This is the link between shoulder and elbow of a 12 kg palletizing arm, 100 a year. Measure from the shoulder axis and the arm's middle plane. A reducer's output face lies 57 mm to the right, with a 40 mm spigot and nine M8 screws, six at 46 mm radius and three at 32. On the left a bearing 68 mm across and 15 wide, 39 to 54 mm out, steadies the arm on the neighbouring crank. The elbow axis is 560 mm away; there a forearm hub 84 mm wide swings on a pin with a 38 mm neck, whose flange is screwed on 68 mm to the right with six M5 at 36 mm radius. On the left, also at 68 mm, a cap with a 42 mm spigot and four M4 at 26 mm radius covers the pin's nut. A rod 36 mm wide, with eyes 62 mm across, runs parallel behind the arm, its centre at least 82 mm from the line of the axes. Four cables and an air tube come in across the shoulder axis and leave at the elbow. A clamp plate 46 mm square holds them on the arm's back, 358 mm up, with four M4 in a 34 mm square; a cover of 98 by 66 mm closes an opening in the front, 363 mm up, with four M3 at 86 by 54 mm. A 16 mm pin across the arm, 472 mm up and 4.5 mm in front of the line of the axes, stops the forearm. An 8 mm pin from the turret finds the drive's zero in a hole in the left wall, 99 mm up. The drive gives 1,000 N m at its peak, and end stops on the turret must be able to hold that. No dies can be paid for.

A hollow section gives stiffness and hides the cables, and a cored sand casting makes it with both hubs in one piece. Ductile iron is stiff and takes threads and stop loads well.

The body is a box 112 mm wide and 79 deep with walls of about 7 mm. Near the hub the cables' slot leaves the right-hand side alone to carry the drive's torque. Its channel has a section modulus of about 18 cm³, so 1,000 N m gives some 55 MPa, well under the iron's yield. Its back lies 22 mm behind the axes, which leaves about 29 mm to the rod's eyes.

At the top it widens to a fork with a 92 mm gap, 4 mm clear on each side of the forearm's hub. A 36 mm slot through the shoulder hub lets the cables in on the axis, where they move least.

For the end stops two faced pads, one on the arm's back and one on a heel under the hub, carry buffers 80 mm from the axis. Each takes 12.5 kN at peak torque.

CAD program (CadQuery, mm):

```python
"""Lower arm. X runs from the shoulder axis to the elbow, Y to the arm's back and Z to its right; the middle plane lies at Z = 20."""

import cadquery as cq
from math import acos, atan2, cos, degrees, hypot, radians, sin


def polar(radius, angle, centre=(0, 0)):
    return centre[0] + radius * cos(radians(angle)), centre[1] + radius * sin(radians(angle))


def circle_of(radius, count, first=0, centre=(0, 0)):
    return [polar(radius, first + 360 * k / count, centre) for k in range(count)]


def corners_of(length, width, centre=(0, 0)):
    return [(centre[0] + i * length / 2, centre[1] + j * width / 2) for i in (-1, 1) for j in (-1, 1)]


LOWER_ARM = 560
MID = 20  # the arms' middle plane
DRAFT = 1
STOCK = 2.5
LEAD_IN = 0.5
PITCH = {3: 0.5, 4: 0.7, 5: 0.8, 6: 1, 8: 1.25, 10: 1.5, 12: 1.75, 20: 2.5}
TAP_DRILL = {3: 2.5, 4: 3.3, 5: 4.2, 6: 5, 8: 6.8, 10: 8.5, 12: 10.2}
EDGE_BREAK = 0.5  # on the cut rims of pieces too large to tumble
BREAK_TIP = 0.8  # depth of the chamfer mill's point beside a pad that stands only 1 over its flank
STOP_PIN_D = 16
STOP_SPOT_D = 24
FORK_STOP = (472, -4.5)
FORK_PIN = (-41, 75)
ARM_BUFFER, BUFFER_STUD, BUFFER_LEVER, BUFFER_LANE, BUFFER_SEATS = (40, 20), 12, 80, 55, (20, -10)  # on the lower arm's back, and on its heel
MASTER_D = 8
J2_MASTER_R = 99
OUTPUT_FACE = 77
RV_SPIGOT_D = 40
RV_BOLTS = [polar(r, 60 + 120 * k + side) for k in range(3) for r, side in ((46, -11), (46, 11), (32, 0))]
ARM_FRONT, ARM_REAR, ARM_HALF, ARM_WALL, HUB_R = -57, 22, 56, 7, 57
FORK_START, FORK_FULL, FORK_HALF, FORK_GAP, EAR_R = 425, 490, 67, 46, 45
FRONT_NOTCH, REAR_NOTCH = 436, 460
HUB_FLAT = 49  # lets the drive rod pass
SLOT, SLOT_END, REAR_WINDOW = (12, 48), 92, (98, -12, 74, 32)
EAR_FACE = 68  # from the middle plane
ARM_LUG = 160
PANEL_PLACE, PANEL_SIZE = (363, MID), (98, 66)
PANEL_SCREWS = corners_of(86, 54, PANEL_PLACE)
TIE_PLACE, TIE_SIZE, TIE_WINDOW = (358, MID), 46, (22, 42)
TIE_SCREWS = corners_of(34, 34, TIE_PLACE)
PILOT_BEARING = (40, 68, 15)  # 6008
CRANK_FACE = 40
STUB_COLLAR = 4.5
STUB_FLOAT = 1.5
PILOT_SEAT = STUB_COLLAR + STUB_FLOAT + PILOT_BEARING[2] - CRANK_FACE
ELBOW_SEAL = (38, 55, 7)
ELBOW_SCREWS = circle_of(36, 6)
ELBOW_CAP_SCREWS = circle_of(26, 4, 20)
TRIANGLE_BEARING = (25, 42, 12)


def outline(*corners):
    """A polygon; a third number rounds that corner."""
    sketch = cq.Sketch().polygon([c[:2] for c in corners + corners[:1]])
    for x, y, radius in (c for c in corners if len(c) == 3):
        sketch = sketch.vertices(cq.selectors.NearestToPointSelector((x, y, 0))).fillet(radius).reset()
    return sketch


def belt(*wheels):
    """The outline of a belt laid anticlockwise round circles (x, y, r); a negative radius makes a hollow corner."""
    spans = []
    for (x0, y0, r0), (x1, y1, r1) in zip(wheels, wheels[1:] + wheels[:1]):
        side = degrees(atan2(y1 - y0, x1 - x0) - acos((r0 - r1) / hypot(x1 - x0, y1 - y0)))
        spans.append((polar(r0, side, (x0, y0)), polar(r1, side, (x1, y1))))
    path = cq.Workplane().moveTo(*spans[0][0])
    for (_, end), (following, _) in zip(spans, spans[1:] + spans[:1]):
        path = path.lineTo(*end).tangentArcPoint(following, relative=False)
    return cq.Sketch().face(path.close().val())


def plate(length, width, radius, centre=(0, 0)):
    return cq.Sketch().push([centre]).rect(length, width).reset().vertices().fillet(radius).reset()


def disc(radius, centre=(0, 0)):
    return cq.Sketch().push([centre]).circle(radius).reset()


def prism(shape, low, high, edge=0, plane="XY"):
    """An outline drawn out from one height to another, with its rims rounded."""
    body = cq.Workplane(plane).workplane(offset=low).placeSketch(shape).extrude(high - low)
    if edge:
        body = body.faces(cq.selectors.ParallelDirSelector(body.plane.zDir)).edges().fillet(edge)
    return body


def drafted(shape, low, high, parting, edge=0):
    """The same for a casting: the outline lies in the parting, and the walls lean in from there."""
    body = cq.Workplane()
    for end in (high, low):
        if end != parting:
            half = cq.Workplane().placeSketch(shape).extrude(abs(end - parting), taper=DRAFT)
            if edge:
                half = half.faces(">Z").edges().fillet(edge)
            if end < parting:
                half = half.mirror("XY")
            body = body.union(half.translate((0, 0, parting)))
    return body


def turned(*profile):
    """A body of revolution about Z, from its half section (radius, height)."""
    return cq.Workplane("XZ").polyline(profile).close().revolve(360, (0, 0, 0), (0, 1, 0)).solids().val()


def places(frame, points, height=0):
    """Places on a frame, at a height above it."""
    return [frame * cq.Location((x, y, height)) for x, y in points]


def cut_at(body, spots, cutter):
    """Takes a cutter's shape out of the body at each place."""
    return body.cut(cq.Compound.makeCompound([cutter.moved(spot) for spot in spots]))


def drill(body, spots, diameter, depth, above=0):
    """Plain holes, down each place's Z."""
    return cut_at(body, spots, cq.Solid.makeCylinder(diameter / 2, depth + above, cq.Vector(0, 0, -depth)))


def tap(body, spots, size, depth, through=False):
    """Tapped holes; a blind one is drilled three pitches deeper."""
    body = drill(body, spots, size, depth)
    if not through:
        body = drill(body, spots, TAP_DRILL[size], depth + 3 * PITCH[size])
    return body


def seat(body, spots, diameter, depth):
    """Fitting bores with a lead-in."""
    r = diameter / 2
    return cut_at(body, spots, turned((0, 0), (r + LEAD_IN, 0), (r, -LEAD_IN), (r, -depth), (0, -depth)))


def spot_face(body, spots, diameter, height=STOCK + 1):
    """Takes the stock off a cast pad."""
    return drill(body, spots, diameter, 0, above=height)


def break_rims(body, spots, radius):
    """Breaks the edge of the round pad at each place."""
    r = radius - EDGE_BREAK
    return cut_at(body, spots, turned((r, 0), (r + 2 * BREAK_TIP, 0), (r + BREAK_TIP, -BREAK_TIP)))


TOP, UNDER = cq.Location(), cq.Location(cq.Plane((0, 0, 0), (1, 0, 0), (0, 0, -1)))
LINK_UNDER = cq.Location(cq.Plane.named("XZ"))  # on a link: its -Y face, with X along it and Y across
LINK_OVER = cq.Location(cq.Plane((0, 0, 0), (1, 0, 0), (0, 1, 0)))  # its +Y face, with Y across to the left
BUFFERS = [LINK_OVER * cq.Location((way * BUFFER_LEVER, -BUFFER_LANE, height)) for way, height in zip((1, -1), BUFFER_SEATS)]  # on the lower arm


def from_below(points, height, frame=TOP):
    """Places that look down a frame's Z."""
    return [spot * UNDER for spot in places(frame, points, height)]


def mirrored(points):
    return [(x, -y) for x, y in points]


def lower_arm_skin():
    side = belt((0, 0, HUB_R), (FORK_FULL - 8, ARM_FRONT + 80, 80), (LOWER_ARM, 0, EAR_R), (FORK_FULL - 22, ARM_REAR + 120, -120), (65, ARM_REAR + 12, -12))
    flank = [(-70, ARM_HALF), (FORK_START, ARM_HALF, 100), (FORK_FULL, FORK_HALF, 100), (LOWER_ARM + 60, FORK_HALF)]
    plan = outline(*[(x, MID + half, *r) for x, half, *r in flank], *[(x, MID - half, *r) for x, half, *r in flank[::-1]])
    skin = drafted(side, MID - FORK_HALF - 3, MID + FORK_HALF + 3, MID)
    skin = skin.intersect(prism(plan, -100, 100, plane="XZ"))
    skin = rims(skin, ARM_HALF - 1).fillet(4)
    skin = skin.union(prism(disc(HUB_R - 2), MID - ARM_HALF + 5, OUTPUT_FACE + STOCK))
    skin = skin.union(prism(disc(EAR_R - 2, (LOWER_ARM, 0)), MID - EAR_FACE - STOCK, MID + EAR_FACE + STOCK))
    lug = outline((ARM_LUG - 17, ARM_FRONT + 4), (ARM_LUG, ARM_FRONT - 20, 4), (ARM_LUG + 17, ARM_FRONT + 4))
    skin = skin.union(prism(lug, MID + ARM_HALF - 20, MID + ARM_HALF - 1))
    skin = skin.union(heel())
    left = MID - ARM_HALF - 1
    return skin.cut(drafted(plate(2 * HUB_R, 20, 1, (0, HUB_FLAT + 10)), left, left + 18, left))


def heel():
    """Hangs from the right hub, and carries the buffer of the forward stop."""
    end, top, low = -BUFFER_LEVER - ARM_BUFFER[0] / 2, BUFFER_SEATS[1] + 2, BUFFER_LANE - ARM_BUFFER[0] / 2
    body = drafted(outline((-18, top), (end, top, 3), (end + 2, -28, 10), (-18, 5 - HUB_R)), low, MID + ARM_HALF - 1, low, edge=2)
    return body.cut(prism(disc(HUB_R + 1), low - 1, SLOT[1])).cut(prism(plate(96, 2 * HUB_R + 4, 1), low - 1, SLOT[1]))


def across(edge):
    """True for the seams that run straight across a link's flank."""
    return edge.geomType() == "LINE" and abs(edge.positionAt(0).x - edge.positionAt(1).x) < 2


def rims(body, off_middle):
    """The edges round both flanks of a link."""
    return body.edges().filter(lambda e: min(abs(e.positionAt(t).z - MID) for t in (0, 0.5, 1)) > off_middle and not across(e))


def lower_arm_room():
    front, rear, half = ARM_FRONT + ARM_WALL + 1, ARM_REAR - ARM_WALL - 1, ARM_HALF - ARM_WALL
    fork = outline((FRONT_NOTCH, -75), (FRONT_NOTCH, front), (REAR_NOTCH, rear - 20), (REAR_NOTCH, rear + 4), (REAR_NOTCH - 40, rear + 24), (REAR_NOTCH - 40, 65),
                   (LOWER_ARM + 65, 65), (LOWER_ARM + 65, -75))
    slot = outline((-115, -75), (SLOT_END, -75), (SLOT_END, front + 10), (70, rear - 5), (50, rear + 4), (50, 75), (-115, 75))
    x, z, length, width = REAR_WINDOW
    return (
        prism(plate(rear - front, 2 * half, 5, ((front + rear) / 2, MID)), 58, REAR_NOTCH + 2, edge=4, plane="YZ")
        .union(prism(fork, MID - FORK_GAP, MID + FORK_GAP, edge=6))
        .union(prism(slot, *SLOT, edge=5))
        .union(prism(plate(length, width, 14, (x, z)), -ARM_REAR - 20, -rear + 6, plane="XZ"))
        .union(prism(plate(PANEL_SIZE[0] - 26, PANEL_SIZE[1] - 26, 8, PANEL_PLACE), -front - 6, -ARM_FRONT + 20, plane="XZ"))
        .union(prism(plate(*TIE_WINDOW, 4, TIE_PLACE), -ARM_REAR - 20, -rear + 6, plane="XZ"))
        .union(prism(disc(PILOT_BEARING[1] / 2 - STOCK - 1), MID - ARM_HALF - 15, SLOT[0] + 6))
        .cut(heel())
        .cut(prism(disc(ARM_BUFFER[0] / 2 + 2), -BUFFER_STUD - 2, -1, plane=cq.Plane(BUFFERS[0])))
    )


def make_lower_arm():
    hub = cq.Location((0, 0, OUTPUT_FACE))
    right_ear, left_ear = cq.Location((LOWER_ARM, 0, MID + EAR_FACE)), cq.Location((LOWER_ARM, 0, MID - EAR_FACE)) * UNDER
    arm = lower_arm_skin().cut(lower_arm_room())
    arm = spot_face(arm, [hub], 2 * HUB_R + 4)
    arm = seat(arm, [hub], RV_SPIGOT_D, OUTPUT_FACE - SLOT[1] + 1)
    arm = tap(arm, places(hub, RV_BOLTS), 8, 20)
    arm = seat(arm, from_below([(0, 0)], MID - ARM_HALF), PILOT_BEARING[1] - 0.02, PILOT_SEAT - MID + ARM_HALF)
    arm = spot_face(arm, [right_ear, left_ear], 2 * EAR_R + 4)
    arm = break_rims(arm, [hub], HUB_R - 2)
    arm = break_rims(arm, [right_ear, left_ear], EAR_R - 2)
    arm = seat(arm, [right_ear], ELBOW_SEAL[0], 2 * EAR_FACE)
    arm = tap(arm, places(right_ear, ELBOW_SCREWS), 5, 14)
    arm = seat(arm, [left_ear], TRIANGLE_BEARING[1], 3)
    arm = tap(arm, places(left_ear, ELBOW_CAP_SCREWS), 4, 9)
    arm = spot_face(arm, from_below([FORK_STOP], FORK_PIN[0]), STOP_SPOT_D, 8)
    arm = seat(arm, from_below([FORK_STOP], FORK_PIN[0]), STOP_PIN_D, FORK_PIN[1] - FORK_PIN[0] + 1)
    arm = drill(arm, from_below([(J2_MASTER_R, 0)], MID - ARM_HALF), MASTER_D, ARM_WALL + 0.5)
    # Seats of the panel, the tie plate and the buffers
    arm = arm.cut(prism(plate(PANEL_SIZE[0] + 2, PANEL_SIZE[1] + 2, 7, PANEL_PLACE), -ARM_FRONT - 1, -ARM_FRONT + 2, plane="XZ"))
    arm = tap(arm, places(LINK_UNDER, PANEL_SCREWS, -ARM_FRONT - 1), 3, ARM_WALL + 1, through=True)
    arm = arm.cut(prism(plate(TIE_SIZE + 2, TIE_SIZE + 2, 7, TIE_PLACE), -ARM_REAR - 2, -ARM_REAR + 1, plane="XZ"))
    arm = tap(arm, places(LINK_OVER, mirrored(TIE_SCREWS), ARM_REAR - 1), 4, ARM_WALL + 1, through=True)
    arm = spot_face(arm, BUFFERS, ARM_BUFFER[0] + 2)
    return tap(arm, BUFFERS, 8, BUFFER_STUD + 2)


result = make_lower_arm()
```
